This piece closes the end of a 50 mm shaft and keeps what is on it from walking off. Each machine has four such places at its rail wheels and one at a chain shaft, so we need 300 a year, all alike.

At a wheel, the hub stands 1 mm proud of the shaft's end, and its bore opens to 52 mm at the mouth. At the chain shaft, a bearing's inner ring, 64 mm outside, stands 0.6 mm proud. Both shafts have a central M16 thread, 32 mm deep. An M16 × 35 screw with a lock washer 24 mm across and 2 mm thick pulls with 5 kN.

It runs indoors, in dust.

One disc serves both places if it bears on the hub and on the smaller bearing ring. At 70 mm across it overlaps the hub's 52 mm mouth by 9 mm, and it covers the whole face of the 64 mm ring.

The shaft stops short, so the disc bridges the gap and bends. Cut across its middle, half of the 5 kN acts on a mean arm of about 12 mm, which is 30 N m. The section is (70 − 17.5) × 8 mm, so the mean stress is about 54 MPa. S235 takes about four times that, but a fully tightened M16 pulls harder still and would dish the disc. So the screw is tightened with a torque wrench to 16 N m, which is about 0.2 × 5 kN × 16 mm, and the assembly drawing must say so.

With 8 mm of disc, 2 mm of lock washer and up to 1 mm of gap, 24 mm of screw is left for the thread. The disc and its 17.5 mm hole are laser cut in one go, then tumbled and blackened.

The model, in build123d:

```python
"""End washer."""

from functools import cache
from build123d import *

UP = (0, 0, 1)
CUT = Mode.SUBTRACT
STANDING = (Align.CENTER, Align.CENTER, Align.MIN)
CLEAR = {4: 4.5, 5: 5.5, 6: 6.6, 8: 9, 10: 11, 12: 13.5, 16: 17.5}
WASHER_D, WASHER_T = 70, 8


def frame(origin=(0, 0, 0), z=UP, x=None):
    return Plane(origin, x_dir=x, z_dir=z).location


def rods(d, length, along, *starts, mode=Mode.ADD):
    with Locations(*[frame(start, along) for start in starts or [(0, 0, 0)]]):
        Cylinder(d / 2, length, align=STANDING, mode=mode)


@cache
def make_end_washer():
    with BuildPart() as washer:
        rods(WASHER_D, WASHER_T, UP)
        rods(CLEAR[16], WASHER_T, UP, mode=CUT)
    return washer.part


result = make_end_washer()
```
